Back half of a toy puppy's head, 150,000 a year. Datum: head centre on the seam; x to its left, y up, z forward.

- Face shell: meets at z 0, outline about 132 × 117 mm. A rebate inside its edge, 1.7 mm deep, takes a 1.5 mm lip. Its screw bosses, at (±28, 36) and (±47, -20), end at z 14; 2.6 mm screws come from behind.
- Neck tower: 24 mm wide, its flat top facing forward at (-25.2, -22.1, -23), turned 6.5° clockwise seen from the front. It rises 7 mm above that point and runs on downward. Four 2.6 mm screws, at (±5.8, 0.5) and (±5.8, -9) from it, reach 7 mm into the head. A lead with a plug needs 5 mm at (0, -4.2).
- Ears: 9 mm pegs turn on the seam, 34° either side of upright, held between radii of about 57 and 62 mm by a 12 mm washer inside and a collar outside.
- Microphone boot at the top: 11 mm wide from y 53.5 to 58.2, then 8.4 mm.
- Body: its shoulders and back lie behind and below; the program has their form. Keep about 1.8 mm off the shoulders, and 4.8 mm off the back, where a panel stands up to 4.4 mm proud.

90 N may pull the crown forward, or either ear outward along its peg.

The neck decides this shell. 90 N at the crown, about 100 mm from the foot of the joint, makes 9 N m, on average a little over 200 N in each upper screw. The neck stands 25 mm off the middle, so one of them takes nearly 300 N. Over about 5 mm of full thread that is some 7 MPa in the plastic, which ABS can take.

So the skin, about 2.2 mm thick, is drawn in to a U-shaped socket with 0.3 mm of clearance round the tower. At its bottom is a flat pad with four 5.4 mm bosses. The pad runs on below the screws as a heel, which gives them a longer lever against nodding. A 5 mm hole passes the lead.

Four tubes, 8.6 mm across, reach forward to z 14 and meet the face's bosses. Their wells open at the back, where screws are least seen.

Ears and microphone are trapped in the seam. This half has half of each bore, with thick pads round the ear pegs, and two ribs under the boot. When 90 N pulls an ear, its washer bears on some 40 mm² of the two halves' pads, at about 2 MPa. All of it draws along z, so the mould needs no slides.

The model, in CadQuery:

```python
"""Rear head shell, on the head's datum. NECK_AT and TRUNK are in the body's own frame: x across, y forward, heights from its hip axis, but TRUNK's from the body's seam."""

import math
import cadquery as cq

STANDING = -13
SEAM = 20  # the body's seam, above its hip axis
NECK_YAW, NECK_PITCH, NECK_ROLL = 45, 20, -4  # the head looks up and to the right
HEAD_AT = (1, 107, 64.5)  # from the hip axis, standing
EAR_ANGLE = 56
WALL, RIB = 2.2, 1.6
DRAFT = 0.6
SKIN_DRAFT = 1.5
CORNER, ROOT = 0.9, 0.5  # inside radius where two walls meet, and at the root of a rib
REVEAL, LIP = 0.3, 1.5  # open line at each seam, and the lip behind it
SCREW_L = 8
PILOT = 2
CLEAR = 2.9
BOSS = 5.4
WELL = 5.6
TUBE = 8.6
FLOOR = 2
GRIP = SCREW_L - FLOOR + 0.8  # least depth of a pilot hole
PLAY = 0.25
GAP = 0.3


def lobe(x, y, a, b, above, below=None, turn=0, n=2, blend=6, barrel=False):
    """A rounded mass on a parting plane: centre, half axes and fullness n of its outline, and on each side its (height, depth of the cap, fullness of the cap).
    blend is the width of the fillet to the masses before it; a barrel is round about x on its lower side."""
    caps = [(top, min(cap, top - LIP), m) for top, cap, m in ((*cap, 2)[:3] for cap in (above, below or above))]
    return x, y, a, b, math.cos(math.radians(turn)), math.sin(math.radians(turn)), n, blend, barrel, caps


SKULL = [
    lobe(0, 3, 59, 58, (38, 38, 2.5), (49, 49, 2.1), n=2.1),
    lobe(0, -17, 64, 25, (24, 24, 2.2), (40, 40), n=2.5, blend=30),  # jaw
    *[lobe(s * 32, -28, 28, 21, (36, 28, 2.2), (10, 10), blend=14) for s in (1, -1)],  # cheeks
    lobe(0, -25.5, 26, 16, (50, 14, 2.3), (10, 10), n=2.2, blend=9),  # muzzle
    lobe(0, -41, 18, 11, (41, 12), (10, 10), blend=4),  # chin
]
HEAD_SCREWS = [(s * x, y) for x, y in ((28, 36), (47, -20)) for s in (1, -1)]
HEAD_MEET = 14  # where tubes and bosses meet
CROWN = 61.4
PORT_D = 8.4
BOOT_SEAT = 53.5
BOOT_TOP = 58.2
NECK_AT, NECK_W, NECK_TOP = (9.5, 67.3, 54.1), 24, 7
NECK_SCREWS, NECK_HEEL = [(s * 5.8, y) for y in (0.5, -9) for s in (1, -1)], (5, -14.5)
NECK_WIRE = 5
NECK_WIRE_AT = (0, -4.2)
EAR_PEG = 9
EAR_PAD = 2
TRUNK = [
    lobe(0, 25, 51.5, 56, (33, 33, 2.5), (21, 21, 2.6), n=2.4),
    lobe(0, -2, 51, 35, (27, 27, 2.3), (14, 14, 2.4), n=2.3, blend=12),  # haunches
    lobe(0, 60, 41, 17, (14, 14), n=3),  # chest
    lobe(0, 0, 43, 41.5, (15, 15), (62.5, 41.5), n=6, blend=10, barrel=True),  # rump
    lobe(0, 24, 32, 55, (14, 14), (61, 55), n=16, blend=8, barrel=True),  # belly
]


def ease(t):
    t = min(max(t, 0), 1)
    return t * t * (3 - 2 * t)


def rounded_max(a, b, blend):
    return max(a, b) + max(1 - abs(a - b) / blend, 0) ** 3 * blend / 6


def sculpt(lobes, side, trims=()):
    """The blended lobes on one side of their parting plane, with draft: gives the distance outside them at x, y and height h.
    trims: (distance, blend) of what is shaved off."""
    rows = [(*row[:8], row[8] and side < 0, *row[9][side < 0]) for row in lobes]
    slope = math.tan(math.radians(SKIN_DRAFT))

    def outside(x, y, h):
        gap = None
        for cx, cy, a, b, c, s, n, blend, barrel, top, cap, m in rows:
            u, v, w = abs((x - cx) * c + (y - cy) * s) / a + 1e-9, abs((y - cy) * c - (x - cx) * s) / b + 1e-9, max(h - top + cap, 0) / cap + 1e-9
            if barrel:
                u, w, a, cap, n, m = w, u, cap, a, m, n
            r = (u**n + v**n) ** (1 / n)
            q = (r**m + w**m) ** (1 / m)
            d = (q - 1) / math.hypot((r / q) ** (m - 1) * math.hypot((u / r) ** (n - 1) / a, (v / r) ** (n - 1) / b), (w / q) ** (m - 1) / cap)
            gap = d if gap is None or d < gap - blend else gap if d > gap + blend else -rounded_max(-gap, -d, blend)
        for trim, blend in trims:
            gap = rounded_max(gap, trim(x, y, h), blend)
        return gap + slope * h

    return outside


def crossing(distance, start=0.0):
    """Walks out from inside to where the distance is nil."""
    low = start
    while distance(low + 2) < 0:
        low += 2
    high = low + 2
    for _ in range(16):
        middle = (low + high) / 2
        low, high = (middle, high) if distance(middle) < 0 else (low, middle)
    return low


def height(form, x, y, inset=0.0):
    return crossing(lambda h: form(x, y, h) + inset)


def spaced(line, count, weight, lead=0.0):
    """count + 1 places along a line of points, closer where it turns and, by lead, where it starts."""
    ways = [math.atan2(b[1] - a[1], b[0] - a[0]) for a, b in zip(line, line[1:])]
    turns = [0, *(abs((b - a + math.pi) % math.tau - math.pi) for a, b in zip(ways, ways[1:])), 0]
    for _ in range(12):
        turns = [(a + 2 * b + c) / 4 for a, b, c in zip([turns[0], *turns], turns, [*turns[1:], turns[-1]])]
    run = [0]
    for k, (a, b, turn) in enumerate(zip(line, line[1:], turns)):
        run.append(run[-1] + math.dist(a, b) * (1 + lead * 0.85**k) + weight * turn)
    places = []
    for k in range(count + 1):
        s = run[-1] * k / count
        i = min(sum(r <= s for r in run), len(run) - 1) - 1
        places.append(tuple(p + (q - p) * (s - run[i]) / (run[i + 1] - run[i]) for p, q in zip(line[i], line[i + 1])))
    return places


def rim(form, centre, inset, count, h=0.0):
    """Angle and radius of points round a form's outline."""
    radius = lambda t, start=0.0: crossing(lambda r: form(centre[0] + r * math.cos(t), centre[1] + r * math.sin(t), h) + inset, start)
    line = [((r := radius(t)) * math.cos(t), r * math.sin(t)) for t in (math.tau * (k / 300 - 0.25) for k in range(301))]
    return [(t := math.atan2(y, x), radius(t, math.hypot(x, y) - 4)) for x, y in spaced(line, count, 6)[:-1]]


def loop(points, arcs=1):
    """A smooth ring through the points, in so many arcs. Its ends meet at a fifth of a degree, so that a loft keeps its rings in step."""
    p, ends = [cq.Vector(*point) for point in points] * 2, [k * len(points) // arcs for k in range(arcs + 1)]
    ways = [(p[k + 1] - p[k - 1]) * (2 / 3) - (p[k + 2] - p[k - 2]) * (1 / 12) for k in ends]
    way, c, s = ways[0], math.cos(math.radians(0.2)), math.sin(math.radians(0.2))
    ways[0] = cq.Vector(way.x * c - way.y * s, way.x * s + way.y * c, way.z)
    return cq.Wire.assembleEdges(
        [cq.Edge.makeSpline(p[a : b + 1], ways[k : k + 2], parameters=list(range(b - a + 1)), scale=False) for k, (a, b) in enumerate(zip(ends, ends[1:]))]
    )


def point_ring(x, y, z):
    """A ring shrunk to a point, to close a loft: the edge at the tip of a cone."""
    cone = cq.Solid.makeCone(1, 0, 1, cq.Vector(x, y, z - 1))
    flank = next(face for face in cone.Faces() if face.geomType() == "CONE")
    return cq.Wire.assembleEdges([edge for edge in flank.outerWire() if all(vertex.Z > z - 0.5 for vertex in edge.Vertices())])


def skin(form, centre, inset, start, grid):
    """The solid under a form, lofted through rings from its rim at height start to its crown; heights run down from the seam. inset gives the room inside a wall.
    grid: points on a ring, rings, and the gores that it is lofted in."""
    columns, top = [], height(form, *centre, inset)
    shallow = top < 25
    for t, r in rim(form, centre, inset, grid[0], start):
        across = lambda r, h: form(centre[0] + r * math.cos(t), centre[1] + r * math.sin(t), h) + inset
        line, step = [(r, start)], min(1.0, r / 20)
        while (r := line[-1][0]) > 1.5 * step:
            h = line[-1][1]
            d = across(r, h)
            dr, dh = (across(r + 0.01, h) - d) * 100, (across(r, h + 0.01) - d) * 100
            size = math.hypot(dr, dh)
            r, h = r - step * dh / size, h + step * dr / size
            d = across(r, h) / size**2
            line.append((r - d * dr, h - d * dh))
        for k in range(1, len(line)):  # no undercut
            line[k] = min(line[k][0], line[k - 1][0] - 0.02 * (line[k][1] - line[k - 1][1])), line[k][1]
        columns.append([(centre[0] + r * math.cos(t), centre[1] + r * math.sin(t), -h) for r, h in spaced([*line, (0, top)], grid[1], 5, 3 * shallow)[:-1]])
    return cq.Solid.makeLoft([*(loop(ring, grid[2]) for ring in zip(*columns)), point_ring(*centre, -top)])


def outline(form, centre, inset, z, count):
    return cq.Face.makeFromWires(loop([(centre[0] + r * math.cos(t), centre[1] + r * math.sin(t), z) for t, r in rim(form, centre, inset, count)]))


def new_edges(body, *before):
    """The edges of a body that lie on no edge of the shapes it was made from."""
    old = cq.Compound.makeCompound([edge for shape in before for edge in shape.Edges()])
    return [edge for edge in body.Edges() if cq.Vertex.makeVertex(*edge.positionAt(0.5).toTuple()).distance(old) > 0.001]


def half(form, centre, grid, inner, bulge, walls):
    """A half shell with a lip. inner: the ribs that stand in its room; bulge: the outside and the room of something that grows from it;
    walls: what runs into the skin, with a radius there."""
    hollow = skin(form, centre, WALL - 0.05, -1 - LIP, grid).fuse(bulge[1]).clean()
    room = hollow.cut(*walls).clean()
    room = room.fillet(CORNER, [edge for edge in new_edges(room, hollow, *walls) if edge.positionAt(0.5).z < 0])
    below = block(-99, 99, -99, 99, -REVEAL, -99)
    room = room.cut(*merged([rib.intersect(below) for rib in inner])).clean()

    lip = cq.Solid.extrudeLinear(outline(form, centre, WALL / 2 + 0.04, -REVEAL, grid[0]), cq.Vector(0, 0, REVEAL + LIP))
    shell = skin(form, centre, 0, REVEAL, grid).fuse(bulge[0]).clean()
    return shell.fuse(lip).clean().cut(room).clean()


def merged(features):
    """Features that overlap, joined into one tool."""
    return features[0].fuse(*features[1:]).Solids()


def polar(r, angle, centre=(0, 0)):
    return centre[0] + r * math.cos(math.radians(angle)), centre[1] + r * math.sin(math.radians(angle))


def aim(a, b):
    return math.degrees(math.atan2(b[1] - a[1], b[0] - a[0]))


def rod(at, z0, z1, d):
    return cq.Solid.makeCylinder(d / 2, abs(z1 - z0), cq.Vector(*at, min(z0, z1)))


def peg(at, z0, z1, d, draft=DRAFT):
    """A drafted boss or counterbore: d across at z0, growing toward z1."""
    cone = cq.Solid.makeCone(d / 2, d / 2 + abs(z1 - z0) * math.tan(math.radians(draft)), abs(z1 - z0))
    return cone.moved(cq.Location(cq.Vector(*at, z0), cq.Vector(1, 0, 0), 180 if z1 < z0 else 0))


def bore(at, mouth, bottom, d):
    """A deep hole that narrows from its mouth, so that its pin draws."""
    return peg(at, mouth, bottom, d, -DRAFT)


def wall_block(x0, x1, y0, y1, z0, z1, draft=DRAFT):
    """A drafted rib or pocket: that size at z0, growing toward z1."""
    (x0, x1), (y0, y1), e = sorted((x0, x1)), sorted((y0, y1)), abs(z1 - z0) * math.tan(math.radians(draft))
    corners = lambda g, z: [cq.Vector(x0 - g, y0 - g, z), cq.Vector(x1 + g, y0 - g, z), cq.Vector(x1 + g, y1 + g, z), cq.Vector(x0 - g, y1 + g, z)]
    return cq.Solid.makeLoft([cq.Wire.makePolygon(corners(g, z), close=True) for g, z in ((0, z0), (e, z1))], True)


def block(x0, x1, y0, y1, z0, z1):
    return cq.Solid.makeBox(abs(x1 - x0), abs(y1 - y0), abs(z1 - z0), cq.Vector(min(x0, x1), min(y0, y1), min(z0, z1)))


def drafted(shape, z0, z1, grow=0.0, draft=DRAFT):
    """An outline shape(grow), drawn from z0 and growing toward z1."""
    sizes = (z0, grow), (z1, grow + abs(z1 - z0) * math.tan(math.radians(draft)))
    return cq.Solid.makeLoft([shape(g).moved(cq.Location(cq.Vector(0, 0, z))) for z, g in sizes], True)


def blunt(solid, radius):
    """The solid with the edges of its top rounded."""
    return cq.Workplane(obj=solid).faces(">Z").edges().fillet(radius).val()


def hull(points, r):
    """The belt round circles of radius r at the points, listed counterclockwise."""
    edges = []
    for a, b, c in zip([points[-1], *points], points, [*points[1:], points[0]]):
        start, wrap = aim(a, b) - 90, (aim(b, c) - aim(a, b)) % 360
        edges.append(cq.Edge.makeThreePointArc(*(cq.Vector(*polar(r, start + wrap * k / 2, b)) for k in range(3))))
        edges.append(cq.Edge.makeLine(cq.Vector(*polar(r, start + wrap, b)), cq.Vector(*polar(r, start + wrap, c))))
    return cq.Wire.assembleEdges(edges)


def counterbore(at, meet, reach=70):
    """Clearance hole and well for a screw that travels up and leaves its piece at meet."""
    return [rod(at, meet + 1, meet - FLOOR - 1, CLEAR), peg(at, meet - FLOOR, meet - reach, WELL)]


def about_x(angle):
    return cq.Location(cq.Vector(0, 0, 0), cq.Vector(1, 0, 0), angle)


def about_z(angle):
    return cq.Location(cq.Vector(0, 0, 0), cq.Vector(0, 0, 1), angle)


HEAD_ON_BODY = about_x(-STANDING) * cq.Location(cq.Vector(*HEAD_AT)) * about_z(180 - NECK_YAW) * about_x(90 - NECK_PITCH) * about_z(NECK_ROLL)
HEAD_PLANE = cq.Plane(HEAD_ON_BODY)
GAZE = HEAD_PLANE.zDir
NECK = cq.Location(cq.Plane(cq.Vector(*NECK_AT), cq.Vector(0, 0, 1).cross(GAZE), GAZE))
NECK_IN_HEAD = HEAD_ON_BODY.inverse * NECK
EAR_AXIS = {s: about_z(s * (EAR_ANGLE - 90)) * about_x(-90) for s in (1, -1)}
CROWN_AXIS = about_x(-90)
HEAD_CENTRE = (0, -6)
BACK_FORM = sculpt(TRUNK, 1)
HEAD_AXES = [v.toTuple() for v in (HEAD_PLANE.origin, HEAD_PLANE.xDir, HEAD_PLANE.yDir, GAZE)]


def nape(x, y, h):
    """The back of the head gives way to the shoulders and the panel."""
    px, py, pz = (o + x * a + y * b - h * c for o, a, b, c in zip(*HEAD_AXES))
    return 1.8 + 3 * ease((57 - py) / 9) - BACK_FORM(px, py, pz - SEAM)


FACE_FORM, HEAD_BACK_FORM = sculpt(SKULL, 1), sculpt(SKULL, -1, [(nape, 4)])
EAR_OUT = crossing(lambda r: FACE_FORM(*polar(r, EAR_ANGLE), 0))
EAR_IN = EAR_OUT - WALL - EAR_PAD


def seam_holes():
    """Half of each lies in either head shell: the ear pivots and the microphone port."""
    holes = [*((EAR_AXIS[s], EAR_IN - 1, EAR_OUT + 2, EAR_PEG + 2 * PLAY) for s in (1, -1)), (CROWN_AXIS, BOOT_TOP - 1, CROWN + 2, PORT_D)]
    return [rod((0, 0), z0, z1, d).fuse(block(-d / 2, d / 2, 0, -d / 2, z0, z1)).moved(axis) for axis, z0, z1, d in holes]


def seam_ribs():
    """Pads round the ear pivots, and the cradle under the microphone boot."""
    pads = [wall_block(-7.5, 7.5, EAR_IN, EAR_OUT - 0.6, 2, -40).moved(about_z(s * (EAR_ANGLE - 90))) for s in (1, -1)]
    return [*pads, *(wall_block(s * 3, s * (3 + RIB), BOOT_SEAT - 3, BOOT_SEAT, 2, -45) for s in (1, -1))]


def neck_section(grow):
    """The neck's U, seen along the gaze; it widens downward for draft."""
    x, top = NECK_W / 2 - 4, NECK_TOP - 4
    return hull([(x, top), (-x, top), (-x - 1.2, -45), (x + 1.2, -45)], 4 + grow)


def neck_pad(inset):
    """The flat under the head that the neck screws draw onto the tower; its heel takes a nod."""
    corners = [NECK_SCREWS[0], NECK_SCREWS[1], NECK_SCREWS[3], NECK_HEEL, NECK_SCREWS[2]]
    return drafted(lambda g: hull(corners, 2.55 + g), inset, 9 + inset, -inset, 2).moved(NECK_IN_HEAD)


*screws, wire = ((NECK_IN_HEAD * cq.Location(cq.Vector(*at))).toTuple()[0][:2] for at in (*NECK_SCREWS, NECK_WIRE_AT))
floor = NECK_IN_HEAD.toTuple()[0][2]
socket = blunt(drafted(neck_section, 0, -45, GAP), CORNER).moved(NECK_IN_HEAD)
socket_back = blunt(drafted(neck_section, FLOOR, -45, GAP + FLOOR), CORNER + FLOOR).moved(NECK_IN_HEAD)
walls = [socket_back, *(peg(at, HEAD_MEET, -70, TUBE) for at in HEAD_SCREWS)]

shell = half(HEAD_BACK_FORM, HEAD_CENTRE, (80, 28, 5), seam_ribs(), (neck_pad(0), neck_pad(FLOOR)), walls)
shell = shell.fuse(*(peg(at, HEAD_MEET, LIP, TUBE) for at in HEAD_SCREWS)).clean()

bosses = [peg(at, floor + GRIP + 1, floor + 1, BOSS) for at in screws]
part = shell.fuse(*bosses).clean()
part = part.fillet(ROOT, [edge for edge in new_edges(part, shell, *bosses) if edge.IsClosed()])

holes = [*(bore(at, floor, floor + GRIP + 1, PILOT + 0.05) for at in screws), rod(wire, floor - 1, floor + FLOOR + 1, NECK_WIRE), *seam_holes()]
part = part.cut(*merged([socket, *holes, *(hole for at in HEAD_SCREWS for hole in counterbore(at, HEAD_MEET))])).clean()

result = cq.Workplane(obj=part)
```
